- The place where a person on a raised platform clips a restraint harness.
- Sits in the corner where an upright and a rail, both 30 mm square tubes with 2 mm walls or more, meet at a right angle with their middles in one plane.
- Datum: the corner of the two tube faces. Each face is free for 140 mm from there.
- The karabiner's gate opens 17 mm, and it needs a clear circle of 50 mm to turn in.
- Pull: 3 kN in any direction.
- Two to a machine, 400 a year; rain, and gloved hands.

A bar across the corner turns the two tubes into an eye, so no plate or drilled hole is needed. Round rod of 12 mm passes the 17 mm gate and has no edge to wear the karabiner.

The slanted part is 129 mm long between its bend points. With its ends held by the feet, 3 kN bends it most when the karabiner pulls a third of the way along: 3,000 × 129 × 4 / 27 = 57 N m at the nearer end, or about 338 MPa. S355 yields at 355 MPa, so it bears that with only 5% in hand, and the welded joint has still to be pull-tested.

Each end is bent to a foot that lies flat along its tube for about 30 mm. This spreads the pull over a long weld instead of a point on a 2 mm wall. Between rod and tubes a circle of about 55 mm fits. Both bends have a radius of 18 mm, and the piece is symmetrical, so it can't be fitted the wrong way round.

The model, in CadQuery:

```python
"""Harness anchor. A rod across the corner of a post (along y) and a rail (along x), with a foot on each.
The origin lies half a rod, 6 mm, off both tube faces, so the corner of the faces is at (-6, -6)."""

import math
import cadquery as cq

ANCHOR_D, ANCHOR_LEG, ANCHOR_FOOT, ANCHOR_R = 12, 91, 37, 18

# each bend turns 45 degrees and starts this far from its corner
bend = ANCHOR_R * math.tan(math.radians(22.5))
bend_xy = bend * math.sqrt(0.5)

path = (
    cq.Workplane("XY")
    .moveTo(ANCHOR_LEG + ANCHOR_FOOT, 0)
    .lineTo(ANCHOR_LEG + bend, 0)
    .tangentArcPoint((ANCHOR_LEG - bend_xy, bend_xy), relative=False)
    .lineTo(bend_xy, ANCHOR_LEG - bend_xy)
    .tangentArcPoint((0, ANCHOR_LEG + bend), relative=False)
    .lineTo(0, ANCHOR_LEG + ANCHOR_FOOT)
)

anchor = (
    cq.Workplane("YZ", origin=(ANCHOR_LEG + ANCHOR_FOOT, 0, 0))
    .circle(ANCHOR_D / 2)
    .sweep(path)
)

result = anchor
```
